- Carries the winding of a 24 V holding magnet and keeps the wire off the iron.
- Datum: the middle of the magnet's pole, 12 x 74 mm with R3 corners.
- The bobbin drops into a channel round that pole, 8 wide and 17 deep, and rests on its floor.
- At least 2 mm at the channel's mouth stays free for potting resin, which also has to flow round the coil.
- Winding: 750 turns of 0.25 mm enamelled wire, about 0.28 over the enamel.
- A 4 mm lead leaves through a 7 mm hole in the channel's floor, on the long axis, 41 from the middle.
- Heat: the coil gives off 12 W. Once potted, the bobbin carries no load.
- Quantity: 800 a year.

The wire needs as much of the channel as possible, so the walls are thin: 1 mm for the core and for both flanges. At 800 a year in this long, narrow shape I print it in nylon powder, which needs no mould and no support under the flanges.

It stands 0.3 mm off the pole and 0.3 mm off the outer wall, so it drops in freely and resin can follow. At 14.5 mm high it leaves 2.5 mm for the resin cap. Between the flanges there are 12.5 mm, room for 44 wires side by side; 19 layers make 5.3 mm and 836 turns, more than the 750 asked. The flanges reach beyond that depth.

The flange on the channel's floor has a 5 mm notch at the lead hole, open to the rim, so the lead can be laid in after winding.

CAD program (build123d, mm):

```python
"""Bobbin, drawn with the channel's mouth down: z = 0 is its face toward the mouth, and the notched flange at the top rests on the channel's floor."""

from build123d import *

LEAD_Y = 41
POLE_W = 12
POLE_L = 74
POLE_R = 3
CHANNEL = 8
BOBBIN_T = 1
BOBBIN_H = 14.5
BOBBIN_PLAY = 0.3
BOBBIN_WAY = 5


def channel_outline(offset):
    """Width, length and corner radius at offset from the centre pole."""
    return POLE_W + 2 * offset, POLE_L + 2 * offset, POLE_R + offset


def coil_band(inner, outer, low, high):
    with BuildPart() as band:
        with BuildSketch(Plane.XY.offset(low)):
            RectangleRounded(*channel_outline(outer))
            RectangleRounded(*channel_outline(inner), mode=Mode.SUBTRACT)
        extrude(amount=high - low)
    return band.part


BOBBIN_RIM = CHANNEL - BOBBIN_PLAY

with BuildPart() as bobbin:
    add(coil_band(BOBBIN_PLAY, BOBBIN_RIM, 0, BOBBIN_H))
    add(coil_band(BOBBIN_PLAY + BOBBIN_T, CHANNEL, BOBBIN_T, BOBBIN_H - BOBBIN_T), mode=Mode.SUBTRACT)
    with Locations((0, LEAD_Y - BOBBIN_WAY / 2, BOBBIN_H)):  # way out for the lead
        Box(BOBBIN_WAY, CHANNEL, BOBBIN_T, align=(Align.CENTER, Align.MIN, Align.MAX), mode=Mode.SUBTRACT)

result = bobbin.part
```
